A scintillator plate, 90 mm across, 2 mm thick and 66 g, stands upright in a frame. It needs something to hold it in from the front. A separate guard sheet in front of it is changed often, and the scintillator must stay put meanwhile.

Measured from the frame's front face, where the guard lies flat: a recess 109 mm in diameter and 3 mm deep, then a pocket 91 mm in diameter down to 6.4 mm. A foam ring, 2 mm thick, lies in the pocket behind the scintillator. The frame has four M3 threads in the recess's floor, on a 50 mm radius at 90° to each other.

X-rays must reach the middle 80 mm unhindered, and stray light should not be reflected. We need one a year.

Everything has to fit in 3 mm of depth, screw heads included. A ring of 1 mm sheet under M3 button heads of 1.65 mm comes to 2.65 mm, so the guard still lies flat.

The ring is 108 mm outside, which drops into the recess with 0.5 mm all round, and 80 mm inside, to leave the view free. It overlaps the scintillator's edge by 5 mm. Screwed down on the recess's floor, it sets the front of the scintillator exactly 3 mm behind the frame's face. The pocket then leaves 1.4 mm for the 2 mm foam, which is squeezed by 0.6 mm and keeps the plate from rattling.

Four 3.4 mm holes match the threads. A flat ring needs only laser cutting and deburring; 5052 aluminium takes the black anodising that keeps reflections down.

The part in build123d (millimetres):

```python
"""Scintillator retainer."""

import math
from collections import namedtuple
from build123d import *

DOWN = (0, 0, -1)
CUT = Mode.SUBTRACT
CLEARANCE = {3: 3.4, 4: 4.5, 5: 5.5, 6: 6.6, 8: 9, 12: 13.5}
COUNTERBORE = {4: 7.5, 5: 9.5, 6: 11, 8: 13.75}
Bore = namedtuple("Bore", "at along d depth through thread thread_depth head sink fine reamed", defaults=(True, 0, 0, 0, 0, 0, False))  # fine: a pitch other than the coarse one


def clear(m, points, along, depth, sink=0):
    """Through holes for screws of size m, counterbored to the depth sink."""
    return [Bore(p, along, CLEARANCE[m], depth, head=COUNTERBORE[m] if sink else 0, sink=sink) for p in points]


def frame(origin, z, x=None):
    return Plane(origin, x_dir=x, z_dir=z).location


SCREEN_WINDOW = 80
RETAINER_D = 108
RETAINER_T = 1
RETAINER_BOLT_R = 50
RETAINER_BOLTS = [(RETAINER_BOLT_R * math.cos(math.radians(a)), RETAINER_BOLT_R * math.sin(math.radians(a))) for a in range(0, 360, 90)]
RETAINER_SCREWS = clear(3, [(x, y, RETAINER_T) for x, y in RETAINER_BOLTS], DOWN, RETAINER_T)


def rounds(*steps, at=Location(), mode=Mode.ADD):
    """Coaxial bosses or bores, each (diameter, from, to)."""
    for d, low, high in steps:
        with Locations(at * Pos(0, 0, (low + high) / 2)):
            Cylinder(d / 2, abs(high - low), mode=mode)


def drill(holes):
    """Cuts holes with their threads and counterbores, one pattern for each size."""
    patterns = {}
    for hole in holes:
        for d, depth in ((hole.d, hole.depth), (hole.thread, hole.thread_depth), (hole.head, hole.sink)):
            if d:
                patterns.setdefault((d, depth), []).append(frame(hole.at, hole.along))
    for (d, depth), mouths in patterns.items():
        with Locations(*mouths):
            Cylinder(d / 2, depth, align=(Align.CENTER, Align.CENTER, Align.MIN), mode=CUT)


with BuildPart() as ring:
    rounds((RETAINER_D, 0, RETAINER_T))
    rounds((SCREEN_WINDOW, 0, RETAINER_T), mode=CUT)
    drill(RETAINER_SCREWS)

result = ring.part
```
